A toy robot's face has two green light rings behind a window. The rings must show clearly when lit and disappear when off.

- The window is a round-ended opening, 56.4 × 25.2 mm, in the front of a round body. The wall is 1.8 mm thick, with an outside radius of 38.9 mm at the window's centre height, and leans in by 3° toward the top.
- The part goes in from inside the body and must not push out through the opening.
- A light box holds it in from behind. Its front edge follows a surface of 34.15 mm radius about an upright axis 2.3 mm ahead of the body's axis, curved 80 mm in radius up and down.
- Children poke it and drop the toy, so it must not shatter.
- 200,000 are needed a year.

Smoked polycarbonate meets both demands: it hides unlit parts and it is tough. Acrylic would be as clear but breaks more easily when the toy is dropped. The part is injection-moulded in a mirror-polished cavity, because any tool mark would show.

The outline is 0.15 mm smaller than the window all round. Behind it a flange reaches 1.5 mm past the opening, so the part cannot come out forward and the light box has an edge to hold. The flange is trapped, not clamped: 0.05 mm is free in front of it and 0.05 mm behind. The flange's front follows the inside of the round body.

The back takes the light box's double curve at 34.2 mm radius. The front has a 36.5 mm radius about the same upright axis, but its crown lies 3 mm lower, so the lens grows from about 1.8 mm thick at the top to 2.7 mm at the bottom. The gate can sit on the hidden flange.

CAD program (CadQuery, mm):

```python
"""Visor. The origin lies on the body's axis, 72 mm below the window's centre; the front faces -Y, and +Z is up."""

import math
import cadquery as cq

WALL = 1.8
SEAM = 0.15  # gap between pieces of the skin
WAIST = (40.3, 44.5)
BROW = (37.9, 91)
OUTSIDE = 55  # a radius beyond the skin
VISOR_Z, VISOR_W, VISOR_H = 72, 56.4, 25.2
VISOR_AXIS = 2.3  # the visor curves about an upright axis this far ahead of the barrel's
VISOR_R, VISOR_IN_R, VISOR_CROWN_R, VISOR_DROP = 36.5, 34.2, 80, 3
VISOR_FLANGE = 1.5


def barrel(inset=0):
    """The round body from waist to brow, inset below its skin."""
    top = BROW[1] - 0.4 * inset
    return (
        cq.Workplane("XZ")
        .polyline([(0, WAIST[1]), (WAIST[0] - inset, WAIST[1]), (BROW[0] - inset, top), (0, top)])
        .close()
        .revolve(360, (0, 0, 0), (0, 1, 0))
    )


def visor_outline(grow=0):
    return cq.Workplane("XZ", origin=(0, 0, VISOR_Z)).slot2D(VISOR_W + 2 * grow, VISOR_H + 2 * grow)


def lens(radius, drop=0):
    """A body with the visor's double curve, about the visor's centre height."""
    reach = VISOR_H
    edge = radius - VISOR_CROWN_R + math.sqrt(VISOR_CROWN_R**2 - reach**2)
    return (
        cq.Workplane("YZ", origin=(0, -VISOR_AXIS, VISOR_Z - drop))
        .moveTo(0, -reach)
        .lineTo(edge, -reach)
        .threePointArc((radius, 0), (edge, reach))
        .lineTo(0, reach)
        .close()
        .revolve(360, (0, 0, 0), (0, 1, 0))
    )


flange = visor_outline(VISOR_FLANGE).extrude(OUTSIDE).intersect(barrel(WALL + 0.05))
visor = (
    visor_outline(-SEAM)
    .extrude(OUTSIDE)
    .intersect(lens(VISOR_R, VISOR_DROP))
    .union(flange)
    .cut(lens(VISOR_IN_R))
)

result = visor
```
